Two small servos in a robot forearm plug in side by side, and the sockets need a carrier.

Measure x along the forearm from the elbow's pivot and z up from the forearm's roll axis. The casting has an opening centred at (328, −7), 90 mm long in x and 23 mm high, in a machined pad 30 mm high, which runs from x = 267 to the front edge of the casting's shelf at x = 385. M4 threads are at x = 275 and 381, z = −7.

Four snap-in sockets go in from behind: power, encoder, power, encoder. They grip a 2 mm panel. A power socket needs a cut-out of 14 × 9 mm, an encoder socket 17 × 9 mm. Their leads come through the opening, and the plugs are latched by hand from the front. It is dry and closed in there; plugging is the only load. We build 400 robots a year, with one carrier in each.

The sockets set the thickness: their ears grip a panel of 2 mm. A laser-cut S235 strip gives that directly, with clean cut-outs and no tooling, and zinc keeps it from rusting.

The four cut-outs stand in a row at a 22 mm pitch. That leaves 6.5 mm of metal between neighbours, and the row of cut-outs stays within the 90 mm opening.

The strip is 120 × 28 mm with 6 mm corners, 1 mm inside the pad above, below and at the rear; its front end stands 3 mm past the shelf, in free air. It laps the opening by 2.5 mm above and below, and bears on 15 mm of casting at the rear end and 12 mm at the front, where two 4.5 mm holes, 106 mm apart, take the M4 screws. The threads are in the casting, so the plate needs no tapping. It can be fitted with all four sockets already snapped in.

The part in CadQuery (millimetres):

```python
"""Socket plate. Its x is the forearm's x and its y the forearm's z; the back lies on z = 0, and the plugs come from +z."""

import cadquery as cq

CLEAR = {3: 3.4, 4: 4.5, 5: 5.5, 6: 6.6, 8: 9, 10: 11, 12: 13.5, 16: 18}

SOCKET_ROW, SOCKET_PITCH, SOCKET_PLATE = (328, -7), 22, (120, 28)       # the row's centre, the sockets' pitch, and the strip's length and height
WRIST_SOCKETS = [(SOCKET_ROW[0] + k * SOCKET_PITCH, SOCKET_ROW[1]) for k in (-1.5, -0.5, 0.5, 1.5)]
POWER_POLES, ENCODER_POLES = 6, 8
SOCKET_PLATE_SCREWS = [(SOCKET_ROW[0] + k * (SOCKET_PLATE[0] - 14) / 2, SOCKET_ROW[1]) for k in (1, -1)]

SOCKET_PLATE_T = 2
EAR_ROOM = 2
SOCKET_CUTOUT_H = 9


def latch_width(poles):
    """Of a two-row latching connector with a pitch of 3."""
    return 1.5 * poles + 1


def cutouts(spots, poles):
    return (
        cq.Workplane("XY")
        .pushPoints(spots)
        .rect(latch_width(poles) + 2 * EAR_ROOM, SOCKET_CUTOUT_H)
        .extrude(SOCKET_PLATE_T)
        .edges("|Z")
        .fillet(1)
    )


result = (
    cq.Workplane("XY")
    .pushPoints([SOCKET_ROW])
    .rect(*SOCKET_PLATE)
    .extrude(SOCKET_PLATE_T)
    .edges("|Z")
    .fillet(6)
    .cut(cutouts(WRIST_SOCKETS[0::2], POWER_POLES))
    .cut(cutouts(WRIST_SOCKETS[1::2], ENCODER_POLES))
    .faces(">Z")
    .workplane(origin=(0, 0, 0))
    .pushPoints(SOCKET_PLATE_SCREWS)
    .hole(CLEAR[4])
)
```
